Gas at up to 335 bar drives this rod out of a spring, and a flat press plate pushes it back 12.7 mm with up to 9.5 kN.

Datum is the outward stop, a flat ring with a 19.5 mm hole. Outward come a bronze bush, a seal and a wiper, all 19.05 mm, and the cylinder's top at 28.6 mm. At full stroke the rod must still stand 1 mm above that top.

Inward lies the gas chamber, 27 mm wide, narrowing to 25 near its floor at 17.4 mm. If the plate overruns onto the cylinder, the rod must not touch the floor. Gas must pass the inner end freely.

The chamber holds too little gas, so find 4 cm³ more within the rod. An M6 handle pulls it out. In a fault, 543 bar holds it out with 15.5 kN. We need 4,000 a year.

A hard skin for the seal and a tough end for the stop ask for a steel that can be hardened locally. I turn the rod from 42CrMo4 and induction harden only the shank. It is ground to 18.98 mm, then chromed 0.015 thick and polished. An undercut of 18.6 mm lets the wheel run out at the head.

The head is 24 mm wide, so gas passes round it, and 3.2 thick. That leaves 0.5 mm to the floor when the plate meets the cylinder. In a fault its shear stress is 15,500/(π × 18.6 × 3.2) = 83 MPa.

A 14 mm hole, 29 deep from the inner end, adds 4.6 cm³. The shank's 2.49 mm wall then sees 54.3 × (9.49² + 7²)/(9.49² − 7²) = 184 MPa of hoop stress in a fault. The M6 hole in the outer end stops 3.0 mm short of the gas. A 1.5 mm taper down to 17.8 leads the rod through its seals.

The part in CadQuery (millimetres):

```python
"""Rod, with z outward from its inner end: the outward stop meets the head at z = 3.2.

FLOOR_Z and TOP_Z count from the cylinder's base.
"""

import math
import cadquery as cq

INCH = 25.4
ROD_SUNK = 0.5
CHAMFER, EDGE = 0.5, 0.2
PLAY = 0.04  # comes off the rod, to run in its bush
POINT = math.tan(math.radians(20)) / 2  # length of a 140 degree drill's point, in diameters
ROD_D, CHROME = 0.75 * INCH, 0.015
SHANK_D = ROD_D - PLAY - 2 * CHROME  # as ground, under the plating
ROD_LEAD, ROD_TIP_D = 1.5, 17.8  # lead-in for the seals
HEAD_D, HEAD_T = 24, 3.2  # gas passes round it
HOLLOW_D, HOLLOW_L = 14, 29
PULLER_TAPPED, PULLER_DRILLED = 8, 10  # M6 for a T-handle
UNDERCUT_D, UNDERCUT_L = 18.6, 1.5  # run-out for the grinding wheel
M6, M6_PITCH = 6, 1
M6_CORE, M6_MOUTH = M6 - M6_PITCH, M6 + 2 * EDGE
FLOOR_Z = 16
TOP_Z = 62
ROD_L = TOP_Z - ROD_SUNK - FLOOR_Z
ROD_SHANK = [(ROD_TIP_D, ROD_L), (SHANK_D, ROD_L - ROD_LEAD), (SHANK_D, HEAD_T + UNDERCUT_L)]
ROD_UNDERCUT = [(UNDERCUT_D, HEAD_T + UNDERCUT_L - CHAMFER), (UNDERCUT_D, HEAD_T)]
ROD_HEAD = [(HEAD_D - 2 * EDGE, HEAD_T), (HEAD_D, HEAD_T - EDGE), (HEAD_D, EDGE), (HEAD_D - 2 * EDGE, 0)]


def outline(*points):
    """A closed half section through (diameter, z) points, to be revolved about z."""
    return cq.Workplane("XZ").polyline([(d / 2, z) for d, z in points]).close()


def core(*contour):
    """The half section between a contour and the axis."""
    ends = [(0, z) for d, z in (contour[-1], contour[0]) if d]
    return outline(*contour, *ends)


def drilled(d, depth):
    """The half section of a hole that runs up from z = 0 and ends in the drill's point."""
    return core((d, 0), (d, depth), (0, depth + POINT * d))


def tapped(depth, core_depth):
    """The half section of a countersunk M6 hole that runs up from z = 0."""
    return core((M6_MOUTH, 0), (M6, EDGE), (M6, depth), (M6_CORE, depth), (M6_CORE, core_depth), (0, core_depth + POINT * M6_CORE))


puller = (
    tapped(PULLER_TAPPED, PULLER_DRILLED)
    .revolve()
    .rotate((0, 0, 0), (1, 0, 0), 180)
    .translate((0, 0, ROD_L))
)

rod = (
    core(*ROD_SHANK, *ROD_UNDERCUT, *ROD_HEAD)
    .revolve()
    .cut(drilled(HOLLOW_D, HOLLOW_L).revolve())
    .cut(puller)
)

result = rod
```
